All supplies enter our robot through one panel at the rear of its base. We need 400 a year.

Take the middle of the base's window as datum. The window is 190 wide and 104 high with 14 mm corners. Six M5 threads lie round it at 0 and ±104 across and ±61 up, and a 1.5 mm rubber gasket goes between. The flat face round it is 227 wide and reaches 77 up and 85 down.

The panel carries two size 10B sockets (cut-out 35 × 65, four M4 on 32 × 83, locking levers 57 wide when open) and two M12 bulkhead unions with 18 mm seals and 19 mm hexagons. Inside it needs two M6 earthing points and a 76 × 68 circuit board on 10 mm spacers, with four M3 on 68 × 60. Everything inside must pass the window. It gets hosed and knocked, and people pull plugs out of it.

A flat plate does it: 5 mm S355, laser-cut and tapped. Steel lets the two earth studs be welded on, and 5 mm gives M4 and M3 screws enough thread without nuts inside. It also keeps the plate flat on its gasket between screws up to 122 mm apart. The eight M4 and four M3 threads go right through, so their screws go in with threadlocker, which also keeps the water out.

The plate is 224 × 138, which leaves a 17 mm land all round the window for the gasket.

The sockets stand upright side by side at −72 and −6 mm. Their open levers, 57 wide, then stay 9 mm apart. The strip between the two cut-outs is left free for the earth studs. The board takes the other side, centred at 52 across and 14 up, so its edges stay inside the window. The two unions sit below it, 34 mm apart, which leaves room for a spanner on their 19 mm hexagons. Their holes are 12.5 mm.

The part in build123d (millimetres):

```python
"""Connector panel."""

import math
from build123d import *

CLEARANCE = {3: 3.4, 4: 4.5, 5: 5.5, 6: 6.6, 8: 9, 10: 11, 12: 13.5, 20: 22}


def grid(a, b):
    return [(u, v) for u in a for v in b]


BAY_SCREWS = grid((-104, 0, 104), (-61, 61))
PANEL_SIZE = (224, 138)
PANEL_T = 5
SOCKET_CUTOUT = (35, 65)
SOCKET_AT = (-72, -6)
SOCKET_SCREWS = grid((-16, 16), (-41.5, 41.5))
BOARD_AT = (52, 14)
BOARD_HOLES = grid((-34, 34), (-30, 30))
AIR_AT = {"air": (40, -37), "exhaust": (74, -37)}
DOWN = (Align.CENTER, Align.CENTER, Align.MAX)


def top(z, x=0, y=0):
    return Plane((x, y, z), (1, 0, 0), (0, 0, 1))


def outline(points):
    """A closed outline through corners (u, v) or (u, v, radius)."""
    edges, ends = [], []
    for k, corner in enumerate(points):
        at, before, after = (Vector(*p[:2]) for p in (corner, points[k - 1], points[(k + 1) % len(points)]))
        a, b = (before - at).normalized(), (after - at).normalized()
        if len(corner) == 2:
            ends.append((at, at))
            continue
        half = math.acos(a.dot(b)) / 2
        ends.append((at + a * (corner[2] / math.tan(half)), at + b * (corner[2] / math.tan(half))))
        edges.append(Edge.make_three_point_arc(ends[-1][0], at + (a + b).normalized() * (corner[2] / math.sin(half) - corner[2]), ends[-1][1]))
    edges += [Edge.make_line(a[1], b[0]) for a, b in zip(ends, ends[1:] + ends[:1]) if (a[1] - b[0]).length > 1e-6]
    face = Face(Wire(edges))
    return face if face.normal_at().Z > 0 else -face


def oblong(u0, u1, v0, v1, radius):
    return outline([(u0, v0, radius), (u1, v0, radius), (u1, v1, radius), (u0, v1, radius)])


def centred(size, radius, u=0, v=0):
    return oblong(u - size[0] / 2, u + size[0] / 2, v - size[1] / 2, v + size[1] / 2, radius)


def holes(plane, points, d, depth, mode=Mode.SUBTRACT):
    with Locations(plane):
        with Locations(*points):
            Cylinder(d / 2, depth, align=DOWN, mode=mode)


def tapped(plane, points, m, depth=None):
    holes(plane, points, m, depth or 2 * m + 2)


PANEL_SOCKET_SCREWS = [(at + u, v) for at in SOCKET_AT for u, v in SOCKET_SCREWS]
PANEL_BOARD_SCREWS = [(BOARD_AT[0] + u, BOARD_AT[1] + v) for u, v in BOARD_HOLES]

with BuildPart() as panel:
    extrude(centred(PANEL_SIZE, 8), PANEL_T)
    for at in SOCKET_AT:
        extrude(centred(SOCKET_CUTOUT, 2, at), PANEL_T, mode=Mode.SUBTRACT)
    holes(top(PANEL_T), BAY_SCREWS, CLEARANCE[5], PANEL_T)
    holes(top(PANEL_T), AIR_AT.values(), 12.5, PANEL_T)
    tapped(top(PANEL_T), PANEL_SOCKET_SCREWS, 4, PANEL_T)
    tapped(top(PANEL_T), PANEL_BOARD_SCREWS, 3, PANEL_T)

result = panel.part
```
